The valve on a compressor's oil vessel must open at 4 to 5 bar and keep about 4 bar in the vessel after that. We need the piston that presses its shutter shut. Datum: the valve's seat, z away from it.

- The shutter seals on a circle of about 14.4 mm. The flat back of its head lies at z 4, and a stem of 7.85 mm runs on to z 22. The stem slides 6 mm in the piston, against a light spring, 7 mm outside and 8 mm long when shut.
- The piston runs in a 16 mm cylinder from z 18 to 45, sealed by an O-ring 12.5 x 2.
- The main spring is 11 mm inside and 15 outside, and presses with 80 N at z 34.
- Lift is 6 mm; the cylinder's end wall is at z 64 and vented.

Oily, moist air at up to 110 °C. 800 a year.

Moist air and sliding rule out plain steel. Brass C360 does not rust and turns quickly; skirt, groove and bore come out of one chucking, so they run true to each other.

The skirt is 15.95 mm wide, from z 4 to 34. Shut, the vessel's air acts on the seat's 163 mm²: 80 N/163 mm² = 4.9 bar opens the valve. Once open, the air acts on the whole piston, 201 mm², and 80/201 gives 4.0 bar, the least pressure that stays in the vessel.

The O-ring's groove is at z 26, so it stays inside the cylinder over the whole lift. An 8 mm bore, up to z 30, guides the shutter's stem and holds its spring.

A 10 mm spigot centres the main spring. It ends at z 58 and meets the end wall after 6 mm, so it is also the stop.

CAD program (CadQuery, mm):

```python
"""Pressure valve piston. Little wider than the seat: it lifts at 4.9 bar, and keeps 4 bar in the vessel whatever the receiver holds. z from the seat."""

import cadquery as cq

GROOVE_W = 2.8
GROOVE_H = 1.6
STEM_D = 8
MPV_SEAT = 18
MPV_FACE = 75
MPV_LIFT = 6
MPV_PISTON_D = 16
MPV_SEAL_Z = 26
MPV_SPRING_Z = 34
SHUTTER_L = 22
CAP_POCKET = 7
SHUTTER_SPRING_FITTED = 8
BOTTOM_Z = 4
TOP_Z = MPV_FACE + CAP_POCKET - MPV_SEAT - MPV_LIFT
EDGE = 0.5

# A round in two steps, its outer edges broken
piston = (
    cq.Workplane("XY", origin=(0, 0, BOTTOM_Z))
    .circle((MPV_PISTON_D - 0.05) / 2)
    .extrude(MPV_SPRING_Z - BOTTOM_Z)
    .edges("%CIRCLE")
    .chamfer(EDGE)
    .faces(">Z")
    .workplane()
    .circle(10 / 2)
    .extrude(TOP_Z - MPV_SPRING_Z)
    .faces(">Z")
    .edges()
    .chamfer(EDGE)
)

# Takes an O-ring that seals in a bore of that size
seal_groove = (
    cq.Workplane("XY", origin=(0, 0, MPV_SEAL_Z - GROOVE_W / 2))
    .circle(MPV_PISTON_D / 2)
    .circle(MPV_PISTON_D / 2 - GROOVE_H)
    .extrude(GROOVE_W)
)

hollow = (
    cq.Workplane("XY", origin=(0, 0, BOTTOM_Z))
    .circle(STEM_D / 2)
    .extrude(SHUTTER_L + SHUTTER_SPRING_FITTED - BOTTOM_Z)
)

result = piston.cut(seal_groove).cut(hollow)
```
